- Carries the switchgear and air unit in a robot cell's cabinet, all worked on through a door in front.
- Datum: the middle screw of a steel bar on the cabinet's floor, at the bar's top face. The bar has M6 threads at -145, 0 and +145 mm. There is nothing else to fasten to. The plate is screwed down from above, before the cabinet's walls go on.
- The mounting face must stand 32 mm in front of the screw line. The cabinet's wall is 63 mm behind that line.
- Room: 215 mm to the left, 225 to the right, 630 high.
- Two 380 mm device rails, at heights 304 and 484, on M4 screws at ±182.
- Air unit: M4 at -170 and -60, height 166. Cord clamp: M4 at 160 and 180, height 379.
- Load: 4 kg of devices, and 50 N of push at the top when a plug is pulled.
- Earthed metal, dry. The bar is painted; the earth wire ends in terminals on the lower rail. 40 a year.

With only a bar on the floor to stand on, the plate is an upright with a foot. One 3 mm sheet makes both. The foot folds back over the bar with three 6.6 mm holes, and 30 mm flanges fold back along both sides, so the upright stays flat under the devices.

The foot is the soft place. A push of 50 N at 594 mm gives 30 N m over a fold 382 mm wide, or 52 MPa. The top then gives about 3 mm, which I accept for a plate that is only touched in service.

It is 400 mm wide, which takes the 380 mm rails.

Once the walls are on, nobody can reach behind it, so all eight device holes are 5.4 mm for press-in M4 nuts, and every device screw goes in from the door. Galvanised DX51D needs no paint, and its bare zinc takes the earth from the lower rail, where that is screwed on, and passes it to the upper one. Laser and press brake suffice.

The part in CadQuery (millimetres):

```python
"""Switchgear plate. The brief's datum lies at (545, 260, 126); X runs to the right, Z up, and the door is toward -Y."""

import cadquery as cq

CLEAR = {3: 3.4, 4: 4.5, 5: 5.5, 6: 6.6, 8: 9, 10: 11, 12: 13.5, 16: 18}
CLINCH = {3: 4.2, 4: 5.4, 6: 8.7}  # holes for self-clinching nuts and standoffs


def grid(xs, ys):
    return [(x, y) for x in xs for y in ys]


def both(value):
    return (-value, value)


TUBE = 80
FRAME_LOW = 38
FRAME_TOP = FRAME_LOW + TUBE
BAR_Y = 260
BAR_W = 40
BAR_T = 8
BAR_HOLES = (400, 545, 690)
PANEL_X0, PANEL_X1, PANEL_Y, PANEL_TOP, PANEL_T, PANEL_EDGE = 345, 745, 228, 720, 3, 30
PANEL_FOOT = FRAME_TOP + BAR_T
DIN_Z = (610, 430)
DIN_SCREWS = (363, 727)
AIR_UNIT_AT, AIR_UNIT_SCREWS = (430, 260), grid(both(55), [32])
DIN_HOLES, AIR_UNIT_HOLES = grid(DIN_SCREWS, DIN_Z), [(AIR_UNIT_AT[0] + x, AIR_UNIT_AT[1] + y) for x, y in AIR_UNIT_SCREWS]
CORD_CLAMP_AT = (715, 505)
CORD_CLAMP_SCREWS = grid(both(10), [0])
CORD_CLAMP_HOLES = [(CORD_CLAMP_AT[0] + x, CORD_CLAMP_AT[1] + y) for x, y in CORD_CLAMP_SCREWS]

t, low = PANEL_T, PANEL_FOOT + 3 * PANEL_T

# panel with its two side edges folded back
width, height = PANEL_X1 - PANEL_X0, PANEL_TOP - low
panel = (
    cq.Workplane("XY", origin=(PANEL_X0, PANEL_Y, low))
    .box(width, PANEL_EDGE, height, centered=False)
    .edges("|Z and <Y")
    .fillet(2 * t)
)
panel_inside = (
    cq.Workplane("XY", origin=(PANEL_X0 + t, PANEL_Y + t, low))
    .box(width - 2 * t, PANEL_EDGE - t, height, centered=False)
    .edges("|Z and <Y")
    .fillet(t)
)
panel = panel.cut(panel_inside)

# foot folded back over the bar
foot_width = width - 6 * t
foot_depth = BAR_Y + BAR_W / 2 - PANEL_Y
foot_height = low + 5 - PANEL_FOOT
foot = (
    cq.Workplane("XY", origin=(PANEL_X0 + 3 * t, PANEL_Y, PANEL_FOOT))
    .box(foot_width, foot_depth, foot_height, centered=False)
    .edges("|X and <Y and <Z")
    .fillet(2 * t)
)
foot_inside = (
    cq.Workplane("XY", origin=(PANEL_X0 + 3 * t, PANEL_Y + t, PANEL_FOOT + t))
    .box(foot_width, foot_depth - t, foot_height - t, centered=False)
    .edges("|X and <Y and <Z")
    .fillet(t)
)
foot = foot.cut(foot_inside)

bar_holes = (
    cq.Workplane("XY", origin=(0, 0, PANEL_FOOT))
    .pushPoints(grid(BAR_HOLES, [BAR_Y]))
    .circle(CLEAR[6] / 2)
    .extrude(t)
)
clinch_holes = (
    cq.Workplane("XZ", origin=(0, PANEL_Y, 0))
    .pushPoints(DIN_HOLES + AIR_UNIT_HOLES + CORD_CLAMP_HOLES)
    .circle(CLINCH[4] / 2)
    .extrude(-t)
)

result = panel.union(foot).cut(bar_holes).cut(clinch_holes)
```
